A rotary table is driven from below by a hand-cranked worm. The wheel hangs from the table and must give a 90:1 ratio.

- Worm: hardened steel, single start, right-handed, module 2, lead angle 4.5 degrees, 25.5 mm pitch and 29.5 mm tip diameter. Its axis is 103 mm from the table's axis and 36 mm below the table's underside.
- The worm can be drawn back 5.3 mm; the wheel must then spin past it freely.
- The table offers a 150 H6 register, 5 mm deep, and four M8 threads on a 131 mm circle.
- A fixed boss up to 106 mm in diameter stands inside the wheel. The surrounding wall is 246 mm across.
- Torque 100 N m at little more than 1 rpm, with the worm dipping in oil.
- No looseness is allowed between wheel and table.

A hardened steel worm wants a softer partner that slides well, so the wheel is aluminium bronze. At 100 N m the teeth carry 100 / 0.0903 = 1.1 kN. A throat wraps the worm so that they bear along lines. The blank is turned, and the 90 tooth gaps are milled to the form a plunged hob would leave.

The outside diameter stops at 187 mm. With the worm drawn back 5.3 mm, about 0.7 mm of clearance remains. The face is 20 mm wide.

A 150.05 h6 hub rises into the register. Between the tolerance limits it is from zero to 0.05 mm tight, and never loose. Four M8 screws draw it up. Their heads are sunk from below, so each screw grips only 18 mm of bronze. The 112 mm bore clears the boss by 3 mm all round.

The part in build123d (millimetres):

```python
"""Worm wheel. The teeth lie about z = 0, in a throat that wraps the worm. The screws draw the hub into its register."""

from math import atan2, cos, degrees, hypot, pi, radians, sin, sqrt, tan
from build123d import *

CLEARANCE = {4: 4.5, 5: 5.5, 6: 6.6, 8: 9, 12: 12.5}
EDGE = 0.5
LAND_Z = 85
REGISTER = 5
MODULE = 2
TEETH = 90
PRESSURE = 20
LEAD_ANGLE = 4.5
LEAD = pi * MODULE / cos(radians(LEAD_ANGLE))
WHEEL_D, WORM_D = TEETH * LEAD / pi, MODULE / sin(radians(LEAD_ANGLE))
WHEEL_FACE, WHEEL_HUB_D, WHEEL_BORE, WHEEL_PCD, WHEEL_SCREWS, WHEEL_GRIP = 20, 150, 112, 131, 4, 18
WHEEL_OD, THROAT_R, HUB_TIGHT = 187, WORM_D / 2 - MODULE, 0.05
WORM_Z = 49


def half_section(*corners):
    """Half a turned section through (diameter, z) corners; a third number chamfers that corner, or rounds it if negative."""
    with BuildSketch(Plane.XZ) as section:
        Polygon(*[(d / 2, z) for d, z, *_ in corners], align=None)
        for d, z, size in (corner for corner in corners if len(corner) == 3):
            (chamfer if size > 0 else fillet)(section.vertices().sort_by_distance((d / 2, z, 0))[0], abs(size))
    return section.sketch


def drill(d, depth, at, way):
    """Cuts a hole from a point along a direction."""
    add(Solid.make_cylinder(d / 2, depth, Plane(at, z_dir=way)), mode=Mode.SUBTRACT)


def tooth_gap():
    """The room that the worm's thread sweeps out as the wheel rolls on it."""
    slope, twist, outside = tan(radians(PRESSURE)), LEAD / 2 / pi, (WHEEL_D - WHEEL_OD) / 2

    def flank(depth, z, side):
        across = WORM_D / 2 + depth
        r = hypot(across, z)
        along = side * (LEAD / 4 - (r - WORM_D / 2) * slope) + twist * atan2(z, across)
        contact = depth / (side * slope * across / r + twist * z / r**2)
        return Vector(WHEEL_D / 2 - depth, contact, z).rotate(Axis.Z, degrees((along - contact) / (WHEEL_D / 2)))

    def section(z):
        root = sqrt((WORM_D / 2 + 1.25 * MODULE) ** 2 - z**2) - WORM_D / 2
        left, right = ([flank(depth, z, side) for depth in (root, (root + outside) / 2, outside)] for side in (-1, 1))
        return Wire([Edge.make_spline(left), Edge.make_line(left[-1], right[-1]), Edge.make_spline(right[::-1]), Edge.make_line(right[0], left[0])])

    return Solid.make_loft([section((WHEEL_FACE + 1) * k / 8) for k in range(-4, 5)])


# the teeth are milled to the form that a plunged hob would leave
half, hub, top = WHEEL_FACE / 2, WHEEL_HUB_D + HUB_TIGHT, LAND_Z + REGISTER - WORM_Z
with BuildPart() as wheel:
    revolve(half_section((WHEEL_BORE, -half), (WHEEL_OD, -half), (WHEEL_OD, half), (hub, half), (hub, top, EDGE), (WHEEL_BORE, top)), Axis.Z)
    Torus((WHEEL_D + WORM_D) / 2, THROAT_R, mode=Mode.SUBTRACT)
    with PolarLocations(WHEEL_PCD / 2, WHEEL_SCREWS, 45):
        Hole(CLEARANCE[8] / 2)
        drill(14, top + WHEEL_FACE, (0, 0, top - WHEEL_GRIP), (0, 0, -1))
    with PolarLocations(0, TEETH, 180 / TEETH):
        add(tooth_gap(), mode=Mode.SUBTRACT)

result = wheel.part
```
